A floor robot's front caster swivels on a steel stem. Design the bearing that guides the stem and holds it, yet lets the owner pull the caster out by hand to clear hair.

Heights are from the floor, on the swivel axis. The stem is 4.0 mm across, with a groove 3.2 mm across from 46 to 47.8, and ends at 50.5 with a tapered tip. The caster's fork, of acetal, has an 8 mm boss whose top is at 29; it bears upward on your part. The chassis wall lies from 31 to 33.5, with an 8.1 mm hole and two pilots for 2.2 mm screws, 11 mm ahead of and behind the axis. There is 9 mm of room to each side.

If the robot lands on its nose, at least 68 N comes up through the fork: its full weight of 34 N, doubled because it comes suddenly. It acts at the roller, which trails 7 mm from the swivel axis. Dust and hair are certain, and nobody will oil it. 60,000 a year.

Dry running on steel and a snap that works many times both suit acetal. One injection moulding does both jobs.

An 8 mm tube passes through the chassis and ends at the fork's boss. Its bore is 4.2 mm at the top and 4.4 mm at the fork, for free swivelling and the core pin's draft. The end face has about 29 mm², so a 68 N landing presses it with 2.3 MPa on average, and with more on the roller's side. This face runs on the fork's acetal, a pair that wears faster than acetal on steel and may squeak. The caster swivels slowly, so I accept that, but a running test must look at this face. The flange lies on top of the wall, so two screws take the landing's load. It comes 7 mm off the axis and tilts the bush, so they take more than half of it each. With the roller behind, the rear screw takes 34 + 68 × 7/22 = 56 N. With the roller to one side, the flange levers on its far edge, 5.5 mm from the axis, and each screw takes up to 34 × (1 + 7/5.5) = 77 N. A fall from a height brings more, and a drop test, with the roller behind and to one side, must show that flange and screws hold.

Above the tube, two fingers, 3.4 mm wide and 1.25 mm thick at the root, carry beads that drop into the stem's groove. Each bead stands 0.3 mm inside the stem's radius, but its corners meet the stem first and push the finger out by 0.41 mm. The finger is curved round the bore, so its inner corners lie 1.27 mm from its neutral axis. Treated as 8 mm long and equally wide throughout, it strains 3 × 1.27 × 0.41/8² = 2.4% there as the stem passes; it narrows upward, which brings this to about 2%. Acetal is usually allowed 2 to 4% in a snap that works often, so this will do, with little to spare. I expect about 15 N to pull the caster out, to be tested.

The beads are bevelled on both sides, so the stem snaps in and out. The fingers' sides lean 3 degrees where the core pin shuts against the cavity.

The model, in OpenSCAD:

```openscad
// Caster bush.

$fn = 96;

WALL = 2.5;  // large mouldings
THIN = 2;  // small mouldings and covers
DRAFT = 0.7;
SHUT_OFF = 3;  // lean of latches, jambs and steps, where the mould's halves meet
PLAY = 0.2;  // running play of moulded pieces
SMALL_HOLE = 2.5;
CASTER_WELL_Z = 31;
CASTER_ROOF = CASTER_WELL_Z + WALL;
FORK_TOP = 29;
CASTER_STEM_D = 4;
BUSH_D = 8;
BUSH_TOP = 39;
BUSH_SCREW_Y = 11;
STEM_GROOVE_Z = [46, 47.8];
FINGER_W = 3.4;
FINGER_T = 1.1;
FINGER_BITE = 0.3;
EPS = 0.01;

screws = [for (s = [1, -1]) [0, s * BUSH_SCREW_Y]];
r = (CASTER_STEM_D + PLAY) / 2;
throat = CASTER_STEM_D / 2 - FINGER_BITE;
top = STEM_GROOVE_Z[1];

module flange() {
    translate([0, 0, CASTER_ROOF])
        linear_extrude(THIN)
            hull() {
                circle(BUSH_D / 2 + 1.5);
                for (at = screws) translate(at) circle(3.2);
            }
}

module barrel() {
    below = CASTER_ROOF - FORK_TOP;
    above = BUSH_TOP - CASTER_ROOF - THIN;
    translate([0, 0, FORK_TOP])
        cylinder(h = below, r1 = BUSH_D / 2 - below * tan(DRAFT), r2 = BUSH_D / 2);
    translate([0, 0, CASTER_ROOF + THIN])
        cylinder(h = above, r1 = BUSH_D / 2, r2 = BUSH_D / 2 - above * tan(DRAFT));
}

// The core pin. Its tip forms the lower ramps of the fingers' beads.
module bush_bore() {
    rotate_extrude()
        polygon([
            [0, FORK_TOP],
            [r + 0.09, FORK_TOP],
            [r, BUSH_TOP],
            [r - 0.07, STEM_GROOVE_Z[0]],
            [throat, STEM_GROOVE_Z[0] + 1.1],
            [0, STEM_GROOVE_Z[0] + 1.1]
        ]);
}

// The fingers' sides lean, and so do the core pin's flats between them.
module finger_room() {
    height = top - BUSH_TOP;
    lean = 2 * height * tan(SHUT_OFF);
    translate([0, 0, BUSH_TOP])
        linear_extrude(height, scale = [1 - lean / BUSH_D, 1 - lean / FINGER_W])
            square([BUSH_D, FINGER_W], center = true);
}

// two fingers whose beads snap into the stem's groove
module fingers() {
    intersection() {
        rotate_extrude()
            polygon([
                [throat, BUSH_TOP],
                [r + FINGER_T + 0.15, BUSH_TOP],
                [r + FINGER_T, top],
                [throat + 0.5, top],
                [throat, top - 0.5]
            ]);
        finger_room();
    }
}

// Chamfers the mouth of the bore.
module lead_in(size = 0.4) {
    translate([0, 0, FORK_TOP - EPS])
        cylinder(h = size + 0.1 + EPS, r1 = r + size + EPS, r2 = r - 0.1);
}

difference() {
    union() {
        flange();
        barrel();
        fingers();
    }
    bush_bore();
    lead_in();
    for (at = screws)
        translate([at[0], at[1], CASTER_ROOF - EPS])
            cylinder(h = THIN + 2 * EPS, d = SMALL_HOLE);
}
```
